- Lower housing of a truck relay valve; 100,000 a year. Heights count from its flat top.
- Three M22 x 1.5 ports, 14 mm of thread or more, faces within 60 mm of the axis. Supply, on one side, feeds the room below the inlet seat. Two deliveries, 90° to either side, open upward inside radius 37 mm. Passages: at least 150 mm².
- Inlet seat at -5.5 mm, for a 28.4 mm rubber disc on a 20 mm sleeve. A stem with a 20.6 mm tip passes through it.
- Valve cartridge, 39.8 mm across with an O-ring, at -24.4 to -32.5 mm, entering from below; a standard 40 mm bore circlip holds it against 1.3 kN.
- On top: a ring of 80.6 mm bore and 95 mm outside, to be centred, sealing on the flat top with an 86 x 2.5 mm O-ring and bringing 6.6 kN; cover feet at the corners; a 34 mm spring standing at -1 mm.
- Four M8 bolts from below, 74 mm square, 16 mm washers at -6 mm.
- 13 bar, -40 to +80 °C, salt.

Three ports, cored passages and this volume call for a pressure die casting in aluminium A380, with a slide for each port. The port bosses are U-shaped, with drafted legs running up to the deck, so they draw from the die.

The deck is only 3 mm thick. A frame of ribs between the bolt bosses and gussets from the barrel stiffen it against the ring's 6.6 kN. Two 13 x 17 mm windows lead up from the delivery ports. The supply passage is 15.2 mm across, 181 mm².

The throat is 22 mm, which lets the stem's tip through. The seat's edge is rounded to 0.5 mm so that it doesn't cut the rubber. Seat, 40 mm guide bore and circlip groove are turned in one chucking, which keeps them concentric; a ramp behind the groove eases the O-ring past it. Deck and register are milled: the register is 80.3 mm across and 3 mm high, and centres the ring with 0.15 mm a side. Passivating protects the casting.

CAD program (CadQuery, mm):

```python
"""Body."""

import math
import cadquery as cq

STOCK = 0.5  # on cast faces that are machined
DRAFT = 1
CORE_DRAFT = 2
LEAD_H, LEAD_ANGLE = 2, 20  # lead-in for O-rings
PITCH, TAP_LEAD, RUN_OUT = 1.5, 4.5, 3  # all three ports; the tap runs past the full thread by its lead
BOLT_SQUARE = 74
BOLT_CLEAR = 9
BOLT_R = BOLT_SQUARE / math.sqrt(2)
FLANGE_MID, FLANGE_CORNER, FLANGE_ROUND = 47.8, 46.8, 10  # half widths of the bowed square, and its corners
DECK_T, BOSS_R, BOSS_H = 3, 9.8, 8.5
PORT_Z, PORT_R, PORT_FACE = -15, 14.8, 52
PORT_D, PORT_THREAD, PORT_MOUTH = 22, 16, 23.7  # supply and deliveries take M22 x 1.5 fittings, ISO 4039
SUPPLY, DELIVERIES = 270, (0, 180)  # bearings of the ports
BOLT_SEAT_Z, BOLT_SEAT_R = -6, 8.3
BARREL_R, BARREL_Z, PASSAGE_R = 24.5, -38, 7.6
FRAME_T, FRAME_H, GUSSET_T, GUSSET_SLOPE = 5, 5, 6.5, 0.8  # ribs under the deck
WINDOW_X, WINDOW_L, WINDOW_W = 30, 13, 17  # from the deck to the delivery ports
REGISTER_R, REGISTER_T, REGISTER_H = 40.15, 2.5, 3  # centres the spacer ring, and by it the cover
THROAT_R, SEAT_ROUND, SEAT_LAND, SEAT_FLANK, SEAT_H, SEAT_Z = 11, 0.5, 0.1, 30, 1, -5.5  # rounded inlet seat
GUIDE_R, GUIDE_BORE_Z = 20, -24.2
CLIP_Z = -32.5
CLIP_SLOT = 1.85
CLIP_GROOVE = 42.5
RECESS_R, RECESS_W, RECESS_Z = 17.7, 2.8, -1  # seat of the piston spring
FACE_R = 14.2
BOLTS = [(x, y) for x in (-BOLT_SQUARE / 2, BOLT_SQUARE / 2) for y in (-BOLT_SQUARE / 2, BOLT_SQUARE / 2)]


def port_plane(bearing):
    """The face of a port, with its normal outward and y upward."""
    c, s = math.cos(math.radians(bearing)), math.sin(math.radians(bearing))
    return cq.Plane(origin=(PORT_FACE * c, PORT_FACE * s, PORT_Z), xDir=(-s, c, 0), normal=(c, s, 0))


PORTS = {a: port_plane(a) for a in (SUPPLY, *DELIVERIES)}


def lean(length, angle=DRAFT):
    return length * math.tan(math.radians(angle))


def lead_in(r, z, length=LEAD_H):
    """The ramp that takes an O-ring from the level z up into a bore."""
    return (r + lean(length, LEAD_ANGLE), z), (r, z + length)


BODY_BORE = [*lead_in(GUIDE_R, BARREL_Z), (GUIDE_R, CLIP_Z - CLIP_SLOT), *lead_in(GUIDE_R, CLIP_Z), (GUIDE_R, GUIDE_BORE_Z), (GUIDE_R - 2, GUIDE_BORE_Z)]


def rounded(sketch, radius, *corners):
    """The sketch with the corners nearest to these points rounded."""
    for x, y in corners:
        sketch = sketch.reset().vertices(cq.selectors.NearestToPointSelector((x, y, 0))).fillet(radius)
    return sketch.reset()


def polygon(points):
    return cq.Sketch().polygon([*points, points[0]])


def turned(points):
    """A body of revolution about z, from its half section."""
    return cq.Workplane("XZ").polyline(points).close().revolve()


def hanging(outline, z, depth, taper=DRAFT):
    """A drafted prism that hangs from the level z; outline gives its section for an inset."""
    top = outline(0)
    bottom = outline(lean(depth, taper)).moved(cq.Location((0, 0, -depth)))
    return cq.Workplane(obj=cq.Solid.makeLoft([top, bottom], True)).translate((0, 0, z))


def flange_outline(inset=0):
    # The sides are arcs of radius bow about points at the distance k beyond the middle
    rise = FLANGE_MID - FLANGE_CORNER
    bow = (FLANGE_CORNER**2 + rise**2) / (2 * rise)
    k = bow - FLANGE_MID
    q = (math.sqrt(2 * (bow - FLANGE_ROUND) ** 2 - k**2) - k) / 2  # centre of the corner rounding
    scale = (bow - inset) / (bow - FLANGE_ROUND)
    x, y = (q + k) * scale - k, q * scale
    mid, d = FLANGE_MID - inset, q + (FLANGE_ROUND - inset) / math.sqrt(2)
    return (
        cq.Workplane()
        .moveTo(x, -y)
        .threePointArc((mid, 0), (x, y))
        .threePointArc((d, d), (y, x))
        .threePointArc((0, mid), (-y, x))
        .threePointArc((-d, d), (-x, y))
        .threePointArc((-mid, 0), (-x, -y))
        .threePointArc((-d, -d), (-y, -x))
        .threePointArc((0, -mid), (y, -x))
        .threePointArc((d, -d), (x, -y))
        .close()
        .val()
    )


def slot_outline(length, width):
    return lambda inset: cq.Workplane().slot2D(length - 2 * inset, width - 2 * inset).val()


def window_outline(inset):
    window = cq.Sketch().rect(WINDOW_L - 2 * inset, WINDOW_W - 2 * inset).vertices().fillet(3 - inset)
    return window.reset().wires().val()


def hollow_outline(inset):
    """A bar beside the valve's room with a leg on each side of the supply passage."""
    r = REGISTER_R - REGISTER_T - 0.8 - inset
    a, b = 28 / 2 - inset, 13 / 2 + inset
    top, notch = -(GUIDE_R + STOCK) - inset, -(BARREL_R + 1.5) + inset

    def rim(x):
        return x, -math.sqrt(r**2 - x**2)

    wire = (
        cq.Workplane()
        .moveTo(a, top)
        .lineTo(*rim(a))
        .threePointArc(rim((a + b) / 2), rim(b))
        .lineTo(b, notch)
        .lineTo(-b, notch)
        .lineTo(*rim(-b))
        .threePointArc(rim(-(a + b) / 2), rim(-a))
        .lineTo(-a, top)
        .close()
        .val()
    )
    hollow = rounded(cq.Sketch().face(wire), 2 + inset, (b, notch), (-b, notch))
    hollow = rounded(hollow, 2 - inset, (a, top), (-a, top), rim(a), rim(-a), rim(b), rim(-b))
    return hollow.wires().val()


def port_boss(port):
    """A port boss: round about the port's axis, with drafted legs up to the deck."""
    x, y = PORT_R * math.cos(math.radians(DRAFT)), PORT_R * math.sin(math.radians(DRAFT))
    legs = STOCK - PORT_Z
    foot = x + lean(legs + y)
    return (
        cq.Workplane(port)
        .workplane(offset=STOCK)
        .moveTo(x, -y)
        .threePointArc((0, -PORT_R), (-x, -y))
        .lineTo(-foot, legs)
        .lineTo(foot, legs)
        .close()
        .extrude(BARREL_R / 2 - PORT_FACE - STOCK)
    )


def tapped_port(d, thread, mouth):
    """What is cut away for a port, from its face along -z."""
    r, core, cone, depth = d / 2, (d - PITCH) / 2, (mouth - d) / 2, thread + TAP_LEAD
    return turned([(0, 0), (r + cone, 0), (r, -cone), (r, -depth), (core, -depth), (core, -depth - RUN_OUT), (0, -depth - RUN_OUT)])


def port_core(bearing):
    """The cored passage of a port: to the valve's room for supply, to the window for delivery"""
    mouth = (PORT_D - PITCH - STOCK) / 2
    if bearing == SUPPLY:
        step, depth = PORT_THREAD + TAP_LEAD + RUN_OUT + 1, PORT_FACE - GUIDE_R + 4
        end = [(mouth - lean(step), -step), (PASSAGE_R + 0.2, -step - 3), (PASSAGE_R, -depth)]
    else:
        depth = PORT_FACE - WINDOW_X + WINDOW_L / 2 + STOCK
        end = [(mouth - lean(depth), 1 - depth), (mouth - lean(depth) - 1, -depth)]
    core = turned([(0, STOCK), (mouth, STOCK), *end, (0, -depth)])
    return cq.Workplane(obj=core.val().moved(PORTS[bearing].location))


def valve_room():
    """The cored room round the valve, with the inlet seat and the spring's recess"""
    wall, throat, seat, roof = GUIDE_R - STOCK, THROAT_R - STOCK, THROAT_R + SEAT_ROUND + SEAT_LAND, SEAT_Z + SEAT_H
    root = (seat + lean(SEAT_H, 90 - SEAT_FLANK), roof)  # the seat's gentle outer flank stays as cast
    corner = (wall - lean(roof - BARREL_Z, 1.5), roof)
    section = polygon([
        (0, STOCK), (RECESS_R + 0.2, STOCK), (RECESS_R, RECESS_Z), (RECESS_R - RECESS_W, RECESS_Z), (throat, SEAT_Z + 0.7),
        (throat - 0.1, SEAT_Z - STOCK), (seat - lean(STOCK, 90 - SEAT_FLANK), SEAT_Z - STOCK), root,
        corner, (wall, BARREL_Z), (0, BARREL_Z),
    ])
    return cq.Workplane("XZ").placeSketch(rounded(section, 1.5, corner, root)).revolve()


def is_barrel_root(edge):
    """Where the port bosses meet the barrel."""
    c = edge.Center()
    return edge.geomType() != "LINE" and BARREL_Z + 2 < c.z < 0 and math.hypot(c.x, c.y) < BARREL_R + 5


def is_deck_root(edge):
    """Where the barrel and the port bosses meet the underside and the rim of the deck."""
    c = edge.Center()
    x, y = abs(c.x), abs(c.y)
    under = max(x, y) < 42
    rim = c.z > 1 - DECK_T and min(x, y) < 20
    return -DECK_T - 0.01 < c.z < 0 and (under or rim)


def body_casting():
    # Port bosses, barrel, deck and bolt bosses
    body = port_boss(PORTS[SUPPLY])
    for a in DELIVERIES:
        body = body.union(port_boss(PORTS[a]))
    barrel = polygon([(0, STOCK), (BARREL_R + lean(-BARREL_Z), STOCK), (BARREL_R, BARREL_Z), (0, BARREL_Z)])
    barrel = rounded(barrel, 1, (BARREL_R, BARREL_Z))
    body = body.union(cq.Workplane("YZ").placeSketch(barrel).revolve())
    body = body.edges().filter(is_barrel_root).fillet(2)
    body = body.union(hanging(flange_outline, STOCK, DECK_T + STOCK))
    body = body.edges().filter(is_deck_root).fillet(1.5)
    boss = (
        cq.Workplane(obj=cq.Solid.makeCone(BOSS_R - lean(BOSS_H - DECK_T), BOSS_R, BOSS_H - DECK_T))
        .faces("<Z")
        .edges()
        .fillet(0.8)
        .cut(cq.Workplane(obj=cq.Solid.makeCone(BOLT_SEAT_R + 0.1, BOLT_SEAT_R, BOSS_H + BOLT_SEAT_Z)))
    )
    for x, y in BOLTS:
        body = body.union(boss.translate((x, y, -BOSS_H)))

    # A frame from bolt boss to bolt boss, and gussets from the barrel to the bosses and to the back
    frame = hanging(slot_outline(BOLT_SQUARE - 2 * BOLT_SEAT_R - 1, FRAME_T), -DECK_T, FRAME_H, CORE_DRAFT)
    frame = frame.translate((0, BOLT_SQUARE / 2, 0))
    for a in (0, 90, 180, 270):
        body = body.union(frame.rotate((0, 0, 0), (0, 0, 1), a))
    to_bosses = [(a, BOLT_R - BOLT_SEAT_R - 0.4) for a in (45, 135, 225, 315)]
    for bearing, reach in [*to_bosses, (90, BOLT_SQUARE / 2 + 1.5)]:
        rib = hanging(slot_outline(reach, GUSSET_T), -DECK_T, -BARREL_Z - 2 * DECK_T).translate((reach / 2, 0, 0))
        foot = 1 - BOSS_H
        above = (
            cq.Workplane("XZ")
            .polyline([(-1, 0), (reach + 1, 0), (reach + 1, foot + GUSSET_SLOPE), (-1, foot - GUSSET_SLOPE * (reach + 1))])
            .close()
            .extrude(GUSSET_T, both=True)
        )
        body = body.union(rib.intersect(above).rotate((0, 0, 0), (0, 0, 1), bearing))

    # Register on the deck, with a lead-in; the deck inside it stays as cast
    inner, outer = REGISTER_R - REGISTER_T, REGISTER_R + STOCK
    body = body.union(turned([
        (inner, 0), (outer, 0), (outer, STOCK), (outer - 0.1, REGISTER_H - 1.2), (outer - 1.3, REGISTER_H), (inner + 0.2, REGISTER_H),
    ]))
    body = body.cut(cq.Workplane().circle(inner).extrude(STOCK))

    # Cored rooms and holes
    body = body.cut(valve_room())
    window = hanging(window_outline, STOCK, -PORT_Z, CORE_DRAFT)
    for x in (-WINDOW_X, WINDOW_X):
        body = body.cut(window.translate((x, 0, 0)))
    body = body.cut(hanging(hollow_outline, STOCK, DECK_T, 10))  # cores out the metal over the supply passage, clear of its thread
    for a in PORTS:
        body = body.cut(port_core(a))
    hole = cq.Workplane(obj=cq.Solid.makeCone(BOLT_CLEAR / 2, BOLT_CLEAR / 2 + 0.4, STOCK - BOLT_SEAT_Z))
    for x, y in BOLTS:
        body = body.cut(hole.translate((x, y, BOLT_SEAT_Z)))
    return body


body = body_casting()
body = body.cut(cq.Workplane().circle(BOLT_SQUARE).circle(REGISTER_R).extrude(REGISTER_H))
bore = polygon([(0, BARREL_Z), *BODY_BORE, (FACE_R, SEAT_Z), (THROAT_R, SEAT_Z), (THROAT_R, 0), (0, 0)])
bore = rounded(bore, SEAT_ROUND, (THROAT_R, SEAT_Z))
body = body.cut(cq.Workplane("XZ").placeSketch(bore).revolve())
body = body.cut(cq.Workplane(origin=(0, 0, CLIP_Z)).circle(CLIP_GROOVE / 2).extrude(-CLIP_SLOT))
for port in PORTS.values():
    body = body.cut(cq.Workplane(port).circle(2 * PORT_R).extrude(2 * STOCK))
    tapped = tapped_port(PORT_D, PORT_THREAD, PORT_MOUTH).val().moved(port.location)
    body = body.cut(cq.Workplane(obj=tapped))

result = body
```
